At the back of a robot's pedestal, two sockets need a mount that comes off with them. Rental customers trip over the leads: allow a 200 N pull on either.

The pedestal has a seat 97 × 59 mm with 5 mm corners and about 2 mm deep, an 88 × 36 mm window in its middle, and M4 threads at (±40, ±24) from the centre.

- Power socket: 30.2 mm body, 36.5 mm square flange, M3 screws on a 29.4 mm square.
- Signal socket: 20.6 mm body, 28.6 mm flange, M3 screws on a 23 mm square.

Both bodies reach inward through the window. Their plugs have coupling rings of about 40 and 30 mm, which a hand must grip one at a time. Inside, a cable bracket hangs on two M3 screws 12 mm apart, somewhere between the sockets. The yearly number is 500.

A flat 3 mm plate of DC01 does it, laser-cut and zinc-plated. Steel lets me tap the M3 holes straight into the sheet, so no nuts have to be held behind the sockets. A 200 N pull straight out puts 50 N on each of a socket's four screws. A trip pulls sideways, which is worse: at the end of a plug, taken as 60 mm from the plate, 200 N makes 12 N m. The signal socket, the smaller one, then tips about the edge of its flange, and its two far screws, 14.3 + 11.5 = 25.8 mm from that edge, take about 12000 / (2 × 25.8) = 230 N each. An M3 thread through 3 mm of this steel holds over 2 kN, so both sockets stay on.

At 96 × 58 mm the plate drops into its seat with 0.5 mm to spare all round. I set the power socket 25 mm to one side of the centre and the signal socket 30 mm to the other. Their 55 mm spacing leaves 55 - 20 - 15 = 20 mm between the coupling rings, enough for fingers, and both bodies still clear the ends of the window by over 3 mm.

The bracket's two threads lie in the strip between the flanges. Socket holes are 0.5 mm larger than the bodies, and the corner holes are 4.5 mm for the M4 screws.

CAD program (build123d, mm):

```python
"""Connector plate."""

import math
from typing import NamedTuple
from build123d import *

X, Y, Z = Vector(1, 0, 0), Vector(0, 1, 0), Vector(0, 0, 1)
J2_OUT = 35
UPPER_ARM = 435
J2_RANGE = (-80, 135)
OVERTRAVEL = 2  # the buffers stand so many degrees beyond a range
GAUGE = 4
WALL = 6
STOCK = 2.5
FIT = 0.03
PRESS = 0.02  # interference of a bearing or pin in its seat; each also stands on a shoulder
PITCH = {3: 0.5, 4: 0.7, 5: 0.8, 6: 1, 8: 1.25, 10: 1.5}
TAP_DRILL = {3: 2.5, 4: 3.3, 5: 4.2, 6: 5, 8: 6.8, 10: 8.5}
CLEAR = {3: 3.4, 4: 4.5, 5: 5.5, 6: 6.6, 8: 9, 10: 11, 12: 13.5}
DRILL_POINT = 140


class Holes(NamedTuple):
    """Holes that start at spots, on a face that looks along out. kind: drill, tap, ream or flat (a spot face)."""
    spots: list
    out: Vector
    d: float
    depth: float
    kind: str = "drill"
    through: bool = False


class Bore(NamedTuple):
    """A milled round: it rises from floor along out. A fit is finished to H7 and has a lead-in."""
    floor: Vector
    out: Vector
    d: float
    height: float
    fit: bool = False


class BoltCircle(NamedTuple):
    """A bolt circle."""
    pcd: float
    count: int
    thread: int
    start: float = 0

    def spots(self, centre, axis):
        u, v = (Y, Z) if abs(axis.X) else (X, Z) if abs(axis.Y) else (X, Y)
        turns = [math.radians(self.start + 360 * k / self.count) for k in range(self.count)]
        return [Vector(centre) + (u * math.cos(a) + v * math.sin(a)) * self.pcd / 2 for a in turns]

    def tapped(self, centre, out, depth, through=False):
        return Holes(self.spots(centre, out), out, self.thread, depth, "tap", through)

    def cleared(self, centre, out, depth):
        return Holes(self.spots(centre, out), out, CLEAR[self.thread], depth, "drill", True)


def polar(radius, degrees):
    return radius * math.cos(math.radians(degrees)), radius * math.sin(math.radians(degrees))


def side_polar(radius, degrees):
    """A place in the side view."""
    x, z = polar(radius, degrees)
    return Vector(x, 0, z)


def spot_faces(holes, d):
    """Takes the stock off the bosses in which some holes start."""
    return Holes([spot + holes.out * (STOCK + 0.5) for spot in holes.spots], holes.out, d, STOCK + 0.5, "flat")


def facing(point, out, x_dir=None):
    """The plane through a point that looks along out."""
    return Plane(origin=point, x_dir=x_dir or (Y if abs(out.X) > 0.5 else X), z_dir=out)


class GearSet(NamedTuple):
    """High-torque strain wave component set, a spacer and a crossed roller bearing; z runs from the input face to the output face."""
    ring: tuple  # circular spline: diameter, length
    pilot: tuple
    spline: float  # pitch diameter
    cup: float  # to the flexspline's mounting face
    boss: tuple  # of the flexspline: diameter, thickness
    bore: float
    d: float  # the bearing
    outer: tuple  # where its outer ring begins and ends
    length: float
    output: float
    roller: float
    case_bolts: BoltCircle  # through the outer ring, the spacer and the circular spline
    cup_bolts: BoltCircle
    output_bolts: BoltCircle
    hub: float  # top of the wave generator's hub, where the shaft screw bears

    @property
    def case(self):
        return self.outer[1]

    @property
    def screw_seat(self):
        return self.case - self.case_bolts.thread - 0.5


GEAR_J2 = GearSet((110, 14), (90, 3), 81, 42, (52, 3.2), 26, 112, (37.5, 58), 60, 76, 4, BoltCircle(100, 16, 5, 360 / 32), BoltCircle(40, 8, 8, 22.5), BoltCircle(55, 8, 10), 19)
GEAR_J3 = GearSet((85, 10), (67, 3), 63, 34, (40, 3), 20, 85, (30.5, 47), 49, 58, 3, BoltCircle(75, 16, 4, 360 / 32), BoltCircle(30, 8, 6, 22.5), BoltCircle(42, 8, 8), 18)


class HollowGear(NamedTuple):
    """Hollow-shaft strain wave unit; z runs from the seat of the circular spline to the output flange."""
    spline: float
    ring: tuple  # circular spline: diameter, length
    pilot: tuple
    flange: tuple
    boss: tuple
    shaft: tuple  # outside, bore, reach below the seat
    race: float
    roller: float
    ring_bolts: BoltCircle
    flange_bolts: BoltCircle
    tube_bolts: BoltCircle


GEAR_J1 = HollowGear(81, (115, 18), (85, 7), (142, 22), (100, 7), (45, 36, 18.5), 106, 4, BoltCircle(100, 12, 5, 15), BoltCircle(132, 12, 5, 15), BoltCircle(60, 4, 3))


class Trunnion(NamedTuple):
    """The hollow steel pin on the harness side of a fork, with its floating bearing."""
    bearing: tuple  # bore, outside, width
    bore: float
    pilot: float
    flange: tuple
    bolts: BoltCircle
    abutment: float = 0  # diameter of the shoulder against which the bearing is pressed; without one it slides on the pin

    @property
    def journal(self):
        return self.bearing[0] + (PRESS if self.abutment else -FIT)


TRUNNION_J2 = Trunnion((85, 110, 13), 80, 111, (123, 4), BoltCircle(117.5, 6, 3), 91)  # 6817
TRUNNION_J3 = Trunnion((70, 90, 10), 66, 91, (105, 4), BoltCircle(98, 6, 3, 30), 75)  # 6814
BRACKET_SCREWS = (12, 19.5)
BRACKET_SPOTS = [(s * BRACKET_SCREWS[0] / 2, BRACKET_SCREWS[1]) for s in (1, -1)]


class Socket(NamedTuple):
    """Square-flange bayonet socket with crimp contacts, to the shell sizes of MIL-C-26482."""
    flange: float
    holes: float
    front: float
    body: float
    contacts: tuple  # rings of (radius, count)

    @property
    def bolts(self):
        return BoltCircle(self.holes * math.sqrt(2), 4, 3, 45)


POWER_SOCKET = Socket(36.5, 29.4, 31.8, 30.2, ((11.5, 15), (7.5, 10), (2.6, 3)))  # shell 20
SIGNAL_SOCKET = Socket(28.6, 23, 22.2, 20.6, ((6.6, 12), (3.3, 6), (0, 1)))  # shell 14
FOOT = 210
FOOT_PAD = 24
FLOOR_BOLTS = 175
J1_SEAT, DECK = 205, 10
J1_MOTOR_FACE, J1_PLATE = 160, 8
J1_PLATE_SPOTS = [(x, s * y) for x, y in ((-36, 54), (10, 64)) for s in (1, -1)]
EARTH_SPOT = (64, 0)  # boss of the earth screw, level with the motor plate's
SOLE = 13
HATCH_R = 80
HATCH_LEDGE = 8
BOTTOM_RECESS = 4.5
PANEL_X = -111
PANEL_Z = 38
PANEL = (96, 58, 3)
PANEL_SCREWS = (80, 48)
SOCKET_Y = {POWER_SOCKET: 25, SIGNAL_SOCKET: -30}  # leaves 20 for the fingers between the coupling rings of their plugs
J1_BRACKET_ON_PANEL = (-4, 21.5)  # y, z of its bend
J1_JACK_X = -108
J1_JACK_SPAN = 48
FOOT_SPOTS = [(a * FLOOR_BOLTS / 2, b * FLOOR_BOLTS / 2) for a in (1, -1) for b in (1, -1)]
BOTTOM_BOLTS = BoltCircle(2 * HATCH_R + HATCH_LEDGE, 4, 3, 45)
PANEL_FACE = facing((PANEL_X, 0, PANEL_Z), -X)
PEDESTAL_HOLES = {
    "floor bolt seats": Holes([Vector(x, y, FOOT_PAD + 3) for x, y in FOOT_SPOTS], Z, 25, 3, "flat"),
    "floor bolts": Holes([Vector(x, y, 0) for x, y in FOOT_SPOTS], -Z, CLEAR[12], FOOT_PAD + 2, through=True),
    "floor dowels": Holes([Y * s * (FOOT / 2 - 9) for s in (1, -1)], -Z, 8, 7, "ream"),
    "bottom plate": BOTTOM_BOLTS.tapped(Z * BOTTOM_RECESS, -Z, SOLE - BOTTOM_RECESS, True),
    "motor plate": Holes([Vector(x, y, J1_MOTOR_FACE + J1_PLATE) for x, y in J1_PLATE_SPOTS], -Z, 6, 13, "tap"),
    "earth": Holes([Vector(*EARTH_SPOT, J1_MOTOR_FACE + J1_PLATE)], -Z, 4, 9, "tap"),
    "J1 spline": GEAR_J1.ring_bolts.cleared(Z * J1_SEAT, Z, DECK),
    "belt tension": Holes([Vector(J1_JACK_X, s * J1_JACK_SPAN / 2, J1_MOTOR_FACE + J1_PLATE / 2) for s in (1, -1)], -X, CLEAR[4], WALL, through=True),
    "panel": Holes([PANEL_FACE.from_local_coords((a * PANEL_SCREWS[0] / 2, b * PANEL_SCREWS[1] / 2)) for a in (1, -1) for b in (1, -1)], -X, 4, HATCH_LEDGE, "tap", True),
}
PEDESTAL_HOLES |= {"plate bosses": spot_faces(PEDESTAL_HOLES["motor plate"], 20), "earth boss": spot_faces(PEDESTAL_HOLES["earth"], 16),
                   "tension screw seats": spot_faces(PEDESTAL_HOLES["belt tension"], 9)}
COLUMN_BACK = -82
RIB_FRONT = 86
FORK_HALF = 86  # inner faces of the upper arm's cheeks
J2_MARK = side_polar(60, 120)
ARM_BACK = -83
ARM_FRONT = 15
ARM_SEAM = 112
CHEEK_INSIDE, CHEEK_FLOOR, HUB_FACE = 87.5, 94, 97
ARM_MIDDLE = (ARM_BACK + ARM_FRONT) / 2
ARM_POSTS = [(-30, 82), (ARM_MIDDLE, 180), (ARM_MIDDLE, 277), (-22, 358)]  # cover screws
ARM_BOSS = 10
ARM_CLAMP = 130  # one clamp, which leaves J2 and J3 each their free length of cable
CLAMP_SPAN = 68
CLAMP_HIGH = 7.5
ARM_EARTH = (-66, 76)
ARM_TOOLING = [(ARM_MIDDLE + s * 20, z) for s in (1, -1) for z in (146, 262)]  # holes by which the casting is held on the mill
J2_BUFFER = (64, 22, 16)
J2_BUFFER_SCREWS = 40
J2_BUFFER_DOWN = (84, 53)  # where they land below the axis: front, back
J3_STOP_R = 48.5
J3_STOP_SEAT = 100
J3_DOG_SCREWS = 36
J3_DOG_PILOT = 22
J3_DOG_PLACE = 292
J3_DOG_TURN = 62
J3_GAUGE_HOLES = TRUNNION_J3.bolts._replace(thread=GAUGE, start=0)  # in the trunnion's flange, whichever way it goes on
J3_MARK = side_polar(J3_GAUGE_HOLES.pcd / 2, 300)


def buffer_seat(angle, wall, down):
    """A pad's seat on the web: with the arm at angle, its face lies on the shoulder's upright wall at x = wall."""
    forward, side = side_polar(1, angle), math.copysign(1, wall)
    return facing(forward * (wall - J2_OUT + side * J2_BUFFER[2]) + side_polar(down, angle - 90), forward * -side, Y)


J2_BUFFER_SEATS = [buffer_seat(J2_RANGE[1] + OVERTRAVEL, RIB_FRONT, J2_BUFFER_DOWN[0]), buffer_seat(J2_RANGE[0] - OVERTRAVEL, COLUMN_BACK, J2_BUFFER_DOWN[1])]
J2_BUFFER_SPOTS = [(s * J2_BUFFER_SCREWS / 2, 0) for s in (1, -1)]
J3_ON_ARM = Z * UPPER_ARM
J3_DOG_SEAT = facing(J3_ON_ARM + Y * J3_STOP_SEAT + side_polar(J3_STOP_R, J3_DOG_PLACE), Y, side_polar(1, J3_DOG_TURN))
J3_DOG_SPOTS = [(s * J3_DOG_SCREWS / 2, 0) for s in (1, -1)]
ARM_BORES = {"J3 dog": Bore(J3_DOG_SEAT.origin - Y * (J3_STOP_SEAT - CHEEK_INSIDE + 1), Y, J3_DOG_PILOT, J3_STOP_SEAT - CHEEK_INSIDE + 1, True)}
for joint, centre, gear, trunnion in (("J2", Vector(), GEAR_J2, TRUNNION_J2), ("J3", J3_ON_ARM, GEAR_J3, TRUNNION_J3)):
    ARM_BORES |= {
        f"{joint} output pad": Bore(centre + Y * FORK_HALF, -Y, gear.output + 2, STOCK + 1),
        f"{joint} plug seat": Bore(centre + Y * HUB_FACE, Y, gear.output + 4, STOCK + 1),
        f"{joint} plug": Bore(centre + Y * (FORK_HALF - STOCK - 1), Y, gear.bore, HUB_FACE - FORK_HALF + STOCK + 1, True),
        f"{joint} trunnion seat": Bore(centre - Y * HUB_FACE, -Y, trunnion.flange[0] + 1, ARM_SEAM - HUB_FACE),
        f"{joint} trunnion": Bore(centre - Y * FORK_HALF, -Y, trunnion.pilot, HUB_FACE - FORK_HALF, True),
    }
ARM_HOLES = {
    "J2 output": GEAR_J2.output_bolts.cleared(Y * HUB_FACE, Y, HUB_FACE - FORK_HALF + STOCK),
    "J3 output": GEAR_J3.output_bolts.cleared(J3_ON_ARM + Y * HUB_FACE, Y, HUB_FACE - FORK_HALF + STOCK),
    "J3 dog": Holes([J3_DOG_SEAT.from_local_coords(p) for p in J3_DOG_SPOTS], Y, 6, J3_STOP_SEAT - CHEEK_INSIDE, "tap", True),
    "J2 zero": Holes([J2_MARK + Y * CHEEK_FLOOR], Y, GAUGE, CHEEK_FLOOR - CHEEK_INSIDE, "ream", True),
    "J3 zero": Holes([J3_ON_ARM + J3_MARK - Y * HUB_FACE], -Y, GAUGE, HUB_FACE - CHEEK_INSIDE, "ream", True),
    "J2 trunnion": TRUNNION_J2.bolts.tapped(-Y * HUB_FACE, -Y, HUB_FACE - CHEEK_INSIDE, True),
    "J3 trunnion": TRUNNION_J3.bolts.tapped(J3_ON_ARM - Y * HUB_FACE, -Y, HUB_FACE - CHEEK_INSIDE, True),
    "clamp": Holes([Vector(ARM_MIDDLE + s * CLAMP_SPAN / 2, -CHEEK_FLOOR - CLAMP_HIGH, ARM_CLAMP) for s in (1, -1)], -Y, 4, 8, "tap"),
    "earth": Holes([Vector(ARM_EARTH[0], -CHEEK_FLOOR - CLAMP_HIGH, ARM_EARTH[1])], -Y, 4, 10, "tap"),
    **{f"{end} buffer": Holes([seat.from_local_coords(p) for p in J2_BUFFER_SPOTS], seat.z_dir, 4, WALL + 4, "tap", True) for end, seat in zip(("front", "back"), J2_BUFFER_SEATS)},
}
for side, out in (("far", Y), ("near", -Y)):
    ARM_HOLES[f"{side} tooling"] = Holes([Vector(x, 0, z) + out * CHEEK_FLOOR for x, z in ARM_TOOLING], out, CLEAR[6], CHEEK_FLOOR - CHEEK_INSIDE + 1, through=True)
    ARM_HOLES[f"{side} boss seats"] = Holes([Vector(x, 0, z) + out * ARM_SEAM for x, z in ARM_POSTS], out, ARM_BOSS + 0.5, 2, "flat")
    ARM_HOLES[f"{side} cover"] = Holes([Vector(x, 0, z) + out * (ARM_SEAM - 2) for x, z in ARM_POSTS], out, 4, 11, "tap")
ARM_HOLES |= {"clamp bosses": spot_faces(ARM_HOLES["clamp"], 12), "earth boss": spot_faces(ARM_HOLES["earth"], 12)}


def turned(profile):
    """A solid of revolution about z, from (radius, z) corners; a third number rounds its corner."""
    with BuildPart() as part:
        with BuildSketch(Plane.XZ) as section:
            with BuildLine():
                Polyline(*[corner[:2] for corner in profile], close=True)
            make_face()
            for r, z, radius in (corner for corner in profile if len(corner) > 2):
                fillet(section.vertices().sort_by_distance((r, z))[0], radius)
        revolve(axis=Axis.Z)
    return part.part


def point_length(d):
    return d / 2 / math.tan(math.radians(DRILL_POINT / 2))


def drilled_depth(holes):
    """How deep the drill's full diameter goes: past the thread or the reamed length of a blind hole."""
    return holes.depth + (0 if holes.through else 2 * PITCH[holes.d] if holes.kind == "tap" else 1 if holes.kind == "ream" else 0)


def drill(*patterns):
    for holes in patterns:
        r, core = holes.d / 2, (TAP_DRILL[holes.d] if holes.kind == "tap" else holes.d - 0.2 * (holes.kind == "ream")) / 2
        deep = drilled_depth(holes)
        if holes.through or holes.kind == "flat":
            tip = [(0, -deep)]
        else:
            tip = [(core, -holes.depth), (core, -deep)] * (deep > holes.depth) + [(0, -deep - point_length(2 * core))]
        hole = turned([(0, 0), (r, 0), (r, -holes.depth), *tip])
        add([facing(spot, holes.out) * hole for spot in holes.spots], mode=Mode.SUBTRACT)


def rounded_rectangle(length, width, radius):
    with BuildSketch() as sketch:
        RectangleRounded(length, width, radius)
    return sketch.sketch


def pierced(outline, thickness, *holes):
    """A flat blank with round holes, each group given as (diameter, places)."""
    with BuildPart() as part:
        with BuildSketch():
            add(outline)
            for d, spots in holes:
                with Locations(*spots):
                    Circle(d / 2, mode=Mode.SUBTRACT)
        extrude(amount=thickness)
    return part.part


SOCKET_SPOTS = {socket: X * y for socket, y in SOCKET_Y.items()}
J1_BRACKET = facing((PANEL_X, *J1_BRACKET_ON_PANEL), X)  # on the connector plate, between the sockets
PANEL_TAPS = Holes([p for socket, at in SOCKET_SPOTS.items() for p in socket.bolts.spots(at + Z * PANEL[2], Z)], Z, 3, PANEL[2], "tap", True)
PANEL_BRACKET_TAPS = PANEL_TAPS._replace(spots=[PANEL_FACE.to_local_coords(J1_BRACKET.from_local_coords(p)) + Z * PANEL[2] for p in BRACKET_SPOTS])


def connector_plate_blank():
    screws = [PANEL_FACE.to_local_coords(p) for p in PEDESTAL_HOLES["panel"].spots]
    return pierced(rounded_rectangle(*PANEL[:2], 5), PANEL[2], (CLEAR[4], screws), *((socket.body + 0.5, [at]) for socket, at in SOCKET_SPOTS.items()))


with BuildPart() as part:
    add(connector_plate_blank())
    drill(PANEL_TAPS, PANEL_BRACKET_TAPS)

result = part.part
```
